This plate carries the running gear, cells and main board of a small classroom robot car. Sizes are in mm from the car's centre, with x to the left and y to the rear.

- M3 fixings above: four posts at (±49.5, -18) and (±53.5, 40.5); cell holder at (±28.5, 56); main board at (34, -44.5), (-13, -44.5), (23.5, 11) and (-2.5, 11).
- M3 fixings below: motor brackets at (±30.2, 21.25) and (±30.2, 29.75); castor at (±15, 41.5) and (±15, 64.5); line sensors at (±8.5, -41).
- The 65 mm tyres fill x = 55.5 to 80.5 on each side. Their axle is at y = 5, 12 below the plate's underside.
- Leads rise near (±19, -15), with plugs 13 x 5.3.
- Each post presses down with up to 15 N.
- Live parts hang 2 mm above the plate.
- When the car turns about (0, 5), the plate may not reach beyond 80.
- 2,000 a year.

More than twenty openings, an insulating surface and 2,000 a year point to acrylic sheet cut on a laser, with no tooling. I make it a 3 mm disc, 145 mm across, which reaches 77.5 mm from the turning point.

Each wheel gets a cut-out starting at x = 53.5, which leaves 2 mm beside the tyre. Its rear inner corner has a 6 mm radius, so 3.2 mm of sheet remains beside the rear post's hole. The front post's hole keeps 2.4 mm.

Two posts on one side press with 30 N, up to 23.3 mm outside the motor bracket: 700 N mm. Over the 58.5 mm between the posts, less two screw holes, that averages about 9 MPa, low for acrylic. It peaks beside the bracket, where a load test must check it.

The lead holes are 15 mm across, because a 13 x 5.3 plug measures about 14 corner to corner. Fixing holes are 3.2 mm. Two curved slots follow the front rim.

The part in OpenSCAD (millimetres):

```openscad
// Lower deck.

$fn = 96;

M3_HOLE = 3.2;
TYRE_W = 25;
AXLE_Y = 5;
DECK_D = 145;
DECK_T = 3;
ARCH_X = 53.5;
ARCH_FRONT = -31;
ARCH_FRONT_R = 1.5;
ARCH_REAR = 37.5;
ARCH_R = 6;  // leaves wall round the rear posts' holes
ARC_SLOT_R = 65;
ARC_SLOT_W = 2.5;
ARC_SLOT_FROM = 16;
ARC_SLOT_TO = 54;
LEAD_HOLE_X = 19;
LEAD_HOLE_Y = -15;
LEAD_HOLE_D = 15;  // the five-way plug passes
POSTS = [for (p = [[49.5, -18], [53.5, 40.5]], side = [1, -1]) [side * p[0], p[1]]];
TT_HX = 20.5;
TT_X = 33.2;
MOUNT_T = 6;
MOUNT_PITCH = 8.5;
MOUNT_X = TT_X - MOUNT_T / 2;
MOUNT_Y = AXLE_Y + TT_HX;
MOUNT_SCREWS = [for (side = [1, -1], k = [-1, 1]) [side * MOUNT_X, MOUNT_Y + k * MOUNT_PITCH / 2]];
CASTOR_Y = 53;
CASTOR_PITCH = [30, 23];
CASTOR_HOLES = [for (i = [1, -1], k = [1, -1]) [i * CASTOR_PITCH[0] / 2, CASTOR_Y + k * CASTOR_PITCH[1] / 2]];
HOLDER_Y = 56;
HOLDER_HOLES = [[-28.5, 0], [28.5, 0]];
BOARD_X = 10.5;
BOARD_Y = -22;
BOARD_HOLES = [for (p = [[23.5, -22.5], [13, 33]], side = [1, -1]) [side * p[0], p[1]]];
LINE_Y = -41;
LINE_HOLES = [[-8.5, 0], [8.5, 0]];

function shifted(points, by) = [for (p = points) p + by];

function arc(r, from, to, steps = 38) =
    [for (i = [0 : steps]) let (a = from + (to - from) * i / steps) r * [cos(a), sin(a)]];

module arch() {  // room for a wheel
    hull() {
        translate([ARCH_X + ARCH_FRONT_R, ARCH_FRONT + ARCH_FRONT_R]) circle(ARCH_FRONT_R);
        translate([ARCH_X + ARCH_R, ARCH_REAR - ARCH_R]) circle(ARCH_R);
        translate([ARCH_X + TYRE_W - 1, ARCH_FRONT]) square([1, ARCH_REAR - ARCH_FRONT]);
    }
}

module arc_slot(from, to) {
    polygon(concat(
        arc(ARC_SLOT_R + ARC_SLOT_W / 2, from, to),
        arc(ARC_SLOT_R - ARC_SLOT_W / 2, to, from)
    ));
    for (a = [from, to])
        rotate(a) translate([ARC_SLOT_R, 0]) circle(d = ARC_SLOT_W);
}

module holes(points, d = M3_HOLE) {
    for (p = points)
        translate(p) circle(d = d);
}

linear_extrude(DECK_T)
    difference() {
        circle(d = DECK_D, $fn = 360);
        arch();
        mirror([1, 0]) arch();
        for (start = [-90 + ARC_SLOT_FROM, -90 - ARC_SLOT_TO])  // curved slots behind the front rim
            arc_slot(start, start + ARC_SLOT_TO - ARC_SLOT_FROM);
        holes([[LEAD_HOLE_X, LEAD_HOLE_Y], [-LEAD_HOLE_X, LEAD_HOLE_Y]], LEAD_HOLE_D);
        holes(POSTS);
        holes(shifted(BOARD_HOLES, [BOARD_X, BOARD_Y]));
        holes(shifted(LINE_HOLES, [0, LINE_Y]));
        holes(MOUNT_SCREWS);
        holes(CASTOR_HOLES);
        holes(shifted(HOLDER_HOLES, [0, HOLDER_Y]));
    }
```
